- Function: join a bought motor rotor to the hollow shaft of a robot joint, and hold the rear bearing at its distance.
- Datum: rear face of the shaft's collar, z = 0, z rearward.
- Shaft: steel, seat 20.55 across.
- Rotor: steel yoke, 30 bore, 32.4 outside, z 1.5 to 10.5, with magnets round it. The air gap is 0.4, so it must run true.
- Rear bearing: front face at z 11; inner ring 20 to about 22 across, fixed outer ring from about 25.
- A nut clamps bearing and hub against the collar.
- Torque 0.48 N m at peaks, both ways, up to 4,950 rpm. Low inertia matters, since the joint starts and stops all day.
- 1,500 a year.

Low inertia settles the material: the main body weighs about 9 g in 6061-T6 and would weigh 26 g in steel. Bore, rotor seat and nose are turned in one chucking to keep the air gap even.

- The 20.5 bore is pressed onto the shaft with 0.05 of grip, so no key unbalances the rotor.
- Pressing swells the hub by about 0.03. Its rotor seat is therefore turned to 29.93 and grows to 29.96, which leaves 0.04 in the rotor's bore for glue.
- A flange 32 across and 1.5 thick sets the rotor's height. It stays inside the yoke's outer edge, clear of the magnets.
- At the rear a nose 22.4 across stands out 0.5. It presses on the bearing's inner ring only and keeps the wide body away from the fixed outer ring.

The model, in FreeCAD:

```python
"""Rotor hub."""

import FreeCAD as App
import Part
from FreeCAD import Vector

BOND = 0.04  # comes off every bonded seat
EDGE = 0.3  # edge breaks and lead-ins
FRONT_BEARING = (25, 32, 4)
FRONT_BEARING_Z = 25
REAR_BEARING_Z = 41.5
ROTOR_Z = 32
ROTOR_H = 9
ROTOR_BORE = 30
COLLAR_H = 1.5
HUB_BORE = 20.5
HUB_FLANGE_D = 32
HUB_NOSE_D = 22.4
HUB_SEAT = ROTOR_BORE - BOND - 0.03  # it swells by 0.03 when the hub is pressed on
COLLAR_Z = FRONT_BEARING_Z + FRONT_BEARING[2]
HUB_Z = COLLAR_Z + COLLAR_H


def half_section(*corners):
    """The outline of a turned piece from (diameter, z) corners."""
    points = [Vector(d / 2, 0, z) for d, z in corners]
    return Part.Face(Part.makePolygon(points + points[:1]))


flange, top, nose, seat = ROTOR_Z - HUB_Z, ROTOR_Z + ROTOR_H - HUB_Z, REAR_BEARING_Z - HUB_Z, HUB_SEAT
hub = half_section(
    (HUB_BORE + 2 * EDGE, 0),
    (HUB_FLANGE_D, 0),
    (HUB_FLANGE_D, flange),
    (seat, flange),
    (seat, top - EDGE),
    (seat - 2 * EDGE, top),
    (HUB_NOSE_D, top),
    (HUB_NOSE_D, nose),
    (HUB_BORE, nose),
    (HUB_BORE, EDGE),
).revolve(Vector(0, 0, 0), Vector(0, 0, 1), 360)

result = hub
Part.show(result)
```
